- Two of these, front and rear, squeeze the laminated lower yoke of a transformer core and tie it to its stands.
- Datum: middle of the yoke, level with the stands' tops; x right, y rearward, z up, in mm. The front one is described.
- Yoke: 485 long, its top at z = 88.2; with its insulation, its front face is at y = -63.2.
- Three joints draw the pair together with 10 kN each: M12 bolts at x = ±256, z = 44.1, and a rod in a 10.5 sleeve at x = 0, z = 30.2.
- Stands below: M10 bolts at x = ±228. Brackets of a terminal board: M10 at x = ±292, near z = 0. Tie rods to the upper clamps: M10 at x = ±308, from the top. All at y = -93.2.
- Coil blocks rest on yoke and clamp at z = 88.2, out to y = -110.
- Live bars pass at y = -123.6 and need 10 of air; the side walls are at x = ±339.7.
- 4,000 a year.

The clamp must press along the whole yoke, though it is pulled at only three places, 256 mm apart. Spread over 485 mm, 30 kN is 62 N/mm. The moment is greatest 81 mm from the middle: 10,000 x 175 - 62 x 162² / 2 = 940,000 N·mm. A flat strip of 4.76 mm plate, with a modulus of 333 mm³, would see 2,800 MPa. Bent to a channel with 48 mm flanges it has about 5,470 mm³ and sees 172 MPa, against 235 for S235.

The flanges also do the connecting. The lower one bolts to stands and brackets, the upper one takes the tie rods and the coil blocks. Their holes lie 30 mm from the back, where a flanged M10 nut clears the bend. The flanges end at y = -111.2, 12 mm short of the live bars.

At 88.2 mm high, the channel fills the height from the stands to the yoke's top, so the blocks lie level. Plate is laser cut, bent and powder coated. The clamp is 660 mm long, which takes in the tie rods at both ends.

The part in FreeCAD (millimetres):

```python
"""Lower clamp."""

import FreeCAD as App
import Part
from FreeCAD import Vector

LEG_W = 85
LAMINATE = 3.18  # 1/8 in glass polyester
PLATE, PLATE_R, PLATE_CORNER = 4.76, 6, 5  # 3/16 in: clamps, stands and brackets
CLEAR = {6: 6.6, 8: 9, 10: 11, 12: 13.5}  # holes for bolts
STAND_BOLT_X = 228
CLAMP_L, CLAMP_H, CLAMP_FLANGE = 660, LEG_W + LAMINATE, 48
CLAMP_GAUGE = 30  # from the back to the holes of the flanges
CLAMP_BOLT_X = 256
TIE_ROD_X = 308
YOKE_HOLE = 11
YOKE_ROD_RISE = 58  # from the window: behind the tip of the centre leg, where the flux is least
BRACKET_X = 292


def rounded_block(y, z, height, r):
    """A block from the tips of the flanges to y, its two long edges at y rounded."""
    block = Part.makeBox(CLAMP_L, y + CLAMP_FLANGE, height, Vector(-CLAMP_L / 2, -CLAMP_FLANGE, z))
    edges = [e for e in block.Edges if abs(e.CenterOfMass.x) < 0.01 and abs(e.CenterOfMass.y - y) < 0.01]
    return block.makeFillet(r, edges)


def clamp_channel(lower_holes, upper_holes):
    """A channel, open to -y; origin in the middle of the lower edge of its back. Holes of the flanges: (x, diameter)."""
    outer = rounded_block(0, 0, CLAMP_H, PLATE_R + PLATE)
    inner = rounded_block(-PLATE, PLATE, CLAMP_H - 2 * PLATE, PLATE_R)
    clamp = outer.cut(inner)
    corners = [
        e for e in clamp.Edges
        if abs(e.CenterOfMass.y + CLAMP_FLANGE) < 0.01 and abs(e.Length - PLATE) < 0.01
    ]
    clamp = clamp.makeFillet(PLATE_CORNER, corners)
    holes = [
        Part.makeCylinder(CLEAR[12] / 2, PLATE, Vector(x, 0, CLAMP_H / 2), Vector(0, -1, 0))
        for x in (-CLAMP_BOLT_X, CLAMP_BOLT_X)
    ]
    for z, flange_holes in ((0, lower_holes), (CLAMP_H - PLATE, upper_holes)):
        for x, d in flange_holes:
            holes.append(Part.makeCylinder(d / 2, PLATE, Vector(x, -CLAMP_GAUGE, z)))
    return clamp.cut(holes)


def hole_pair(x, d):
    return [(-x, d), (x, d)]


TIE_ROD_HOLES = hole_pair(TIE_ROD_X, CLEAR[10])

channel = clamp_channel(hole_pair(STAND_BOLT_X, CLEAR[10]) + hole_pair(BRACKET_X, CLEAR[10]), TIE_ROD_HOLES)
yoke_hole = Part.makeCylinder(YOKE_HOLE / 2, PLATE, Vector(0, 0, CLAMP_H - YOKE_ROD_RISE), Vector(0, -1, 0))

result = channel.cut(yoke_hole)
Part.show(result)
```
